- Covers a robot vacuum's left drive wheel and holds its swing arm's pivot, spring and upper stop.
- Datum: x outboard from the robot's centreline, y ahead of the axle, z above the floor. Chassis floor: z 16.5.
- Chassis bosses: 6.5 across, tops at z 24, at (128, −44.5), (95, 74), (76.5, 47), for 2.9 screws.
- Wheel: 70 × 20, x 107.5 to 127.5, axle at z 35.
- Arm: reaches x 147. Its motor, 28 across, lies at y 52, z 42, inboard to x 84.
- Pivot pin: 4 × 70, x 80 to 150, at y 58, z 22.
- Spring: hooks at x 137, y −34.7, z 67; pulls forward with 12.3 N.
- Arm's stop lug: x 129 to 131, y −6 to 0, top at z 60.
- A 3 mm brush pivot pin at x 76 to 84, y 33, z 21.5 must be held down.
- Drop switch, on the chassis: x 87 to 100, y 22 to 29, z 34 to 40. Its lever reaches ahead to y 34; the motor has pressed it back to y 30 when the arm has dropped by 26°.
- Motor's lead: 3.2 thick, leaves ahead at x 88, z 31, and rises there to about z 40 as the arm drops.
- Load on the pivot pin: up to 35 N. Ceiling: z 73.5.
- 200,000 a year.

One moulding can close the wheel space and also locate the arm, so pivot, spring and stop share a single part. ABS is enough: if one 2.3 wall took the whole 35 N from the pin, the pressure would be 35 / (4 × 2.3) = 3.8 MPa.

A tall hood covers wheel and arm, with its ceiling 1.1 above the tyre. A lower bay covers the motor. The pivot holes are 3.94, a light press on the pin, one in the bay's inner wall and one in the hood's outer wall.

The spring's eye is in a 2.6 web that hangs from the roof and joins the rear wall. Its hook pulls only 4 below the roof, so bending stays small. A rib from the roof ends at z 60 and meets the arm's lug.

Three hollow feet fit over the bosses. A notch in the bay's inner wall closes over the brush pin. Pivot holes and spring eye lie across the draw, so the mould has two slides.

The part in CadQuery (millimetres):

```python
"""Left wheel cover, drawn as the right one and mirrored at the end, so that outboard is -x; y and z are the brief's."""

import math
import cadquery as cq

DRAFT = 0.75
PLAY = 0.2
BOSS = 6.5
CLEAR = 3.2
FOOT_D, FOOT_SEAT, FOOT_TOP = 10, 24, 26  # a module's foot fits over a boss of the chassis
TIGHT = 0.06
FLOOR_TOP = 16.5
SWITCH_T = 5.8
SWITCH_PRESSED = 6.4  # from the drop switch's holes ahead to the motor of a fully dropped arm, which presses the lever 2.5 past its switching point
WHEEL_R = 35
CASE_X = 129
WHEEL_MOTOR, PIVOT, PIVOT_D, DROP = (52, 7), (58, -13), 4, 26
SPRING_PEG = (44, 32)
SPRING_EYE_Y = -34.7
SPRING_X = 137
ARM_STOP = 25
HOOD_X, HOOD_Y, HOOD_TOP, BAY_X, BAY_Y, BAY_TOP, HOOD_WALL = (103, 149.5), (-40.5, 70), 73.4, 80.5, 26, 59.8, 2.3
HOOD_FEET = [(128, -44.5), (95, 74), (76.5, 47)]
MOTOR_D = 27.7
FLOAT_Y, FLOAT_Z, FLOAT_PIN = 33, 21.5, 3


def polar(at, r, angle):
    return at[0] + r * math.cos(math.radians(angle)), at[1] + r * math.sin(math.radians(angle))


def heading(a, b):
    return math.degrees(math.atan2(b[1] - a[1], b[0] - a[0]))


def swung(point, about, angle):
    return polar(about, math.dist(point, about), heading(about, point) + angle)


MOTOR_DROPPED = swung(WHEEL_MOTOR, PIVOT, DROP)
DROP_SWITCH = (93.5, MOTOR_DROPPED[0] - MOTOR_D / 2 - SWITCH_PRESSED, WHEEL_R + MOTOR_DROPPED[1] - SWITCH_T / 2)


def outline(*points, r=0):
    """A closed outline with its corners rounded."""
    sketch = cq.Sketch().polygon([*points, points[0]])
    return sketch.vertices().fillet(r).reset() if r else sketch


def rect(x0, x1, y0, y1, r=0):
    return outline((x0, y0), (x1, y0), (x1, y1), (x0, y1), r=r)


def drafted(sketch, z0, z1):
    """The sketch at z0, drawn to z1 and narrowing on the way."""
    return cq.Workplane("XY", origin=(0, 0, z0)).placeSketch(sketch).extrude(z1 - z0, taper=DRAFT)


def discs(d, places, z0, z1, lean=DRAFT):
    return cq.Workplane("XY", origin=(0, 0, z0)).pushPoints(places).circle(d / 2).extrude(z1 - z0, taper=lean)


def side_core(d, y, z, x0, x1, lean=0):
    """A core across the line of draw, from x0 to x1."""
    return cq.Workplane("YZ", origin=(x0, 0, 0)).center(y, z).circle(d / 2).extrude(x1 - x0, taper=lean)


def hood(inset):
    """Over the wheel and the gearcase; the motor has a lower bay."""
    x0, x1, x2 = HOOD_X[0] + inset, CASE_X - 12 + inset, HOOD_X[1] - inset
    y0, y1, y2 = HOOD_Y[0] + inset, 44 - inset, HOOD_Y[1] - inset
    return outline((x0, y0), (x2, y0), (x2, y2), (x1, y2), (x1, y1), (x0, y1), r=6 - inset)


def make_right_wheel_cover():
    w, hook_z = HOOD_WALL, WHEEL_R + SPRING_PEG[1]
    pivot_y, pivot_z = PIVOT[0], WHEEL_R + PIVOT[1]

    cover = (
        drafted(hood(0), FLOOR_TOP, HOOD_TOP)
        .union(drafted(rect(BAY_X, CASE_X, BAY_Y, HOOD_Y[1], 3), FLOOR_TOP, BAY_TOP))
        # hollow feet that locate the cover on the chassis' bosses
        .union(discs(FOOT_D, HOOD_FEET, FLOOR_TOP, FOOT_TOP))
        .cut(discs(BOSS + 2 * PLAY, HOOD_FEET, FLOOR_TOP, FOOT_SEAT))
        .cut(discs(CLEAR, HOOD_FEET, FLOOR_TOP, FOOT_TOP, 0))
        .cut(drafted(hood(w), FLOOR_TOP, HOOD_TOP - w))
        .cut(drafted(rect(BAY_X + w, CASE_X, BAY_Y + w, HOOD_Y[1] - w, 1.5), FLOOR_TOP, BAY_TOP - w))
    )

    # the arm rests against it under the robot's weight
    cover = cover.union(drafted(rect(CASE_X - 0.6, CASE_X + 2.2, -7, 1), HOOD_TOP - w, WHEEL_R + ARM_STOP))
    # web with the spring's eye
    web = rect(SPRING_X - 1.3, SPRING_X + 1.3, HOOD_Y[0] + 1.5, SPRING_EYE_Y + 3.2)
    cover = cover.union(drafted(web, HOOD_TOP - w, hook_z - 3.6))

    # notches for the drop switch, the motor's leads and the brush module's pin
    switch = rect(DROP_SWITCH[0] - 8.5, DROP_SWITCH[0] + 8, BAY_Y - 2, BAY_Y + w + 2)
    leads = rect(BAY_X + 4.2, BAY_X + 10.2, HOOD_Y[1] - w - 2, HOOD_Y[1] + 1)
    pin = rect(BAY_X - 1, BAY_X + w + 1, FLOAT_Y - FLOAT_PIN / 2 - 0.15, FLOAT_Y + FLOAT_PIN / 2 + 0.15)
    cover = (
        cover.cut(drafted(switch, FLOOR_TOP, DROP_SWITCH[2] + SWITCH_T + 1.5))
        .cut(drafted(leads, FLOOR_TOP, 48))
        .cut(drafted(pin, FLOOR_TOP, FLOAT_Z + FLOAT_PIN / 2 + 0.1))
    )

    # side cores for the pivot's holes and for the spring's eye
    return (
        cover.cut(side_core(PIVOT_D - TIGHT, pivot_y, pivot_z, HOOD_X[1] + 1, HOOD_X[1] - 4))
        .cut(side_core(PIVOT_D - TIGHT, pivot_y, pivot_z, BAY_X - 1, BAY_X + 4))
        .cut(side_core(2.8, SPRING_EYE_Y, hook_z, HOOD_X[1] + 1, SPRING_X - 2, DRAFT))
    )


result = make_right_wheel_cover().mirror("YZ")
```
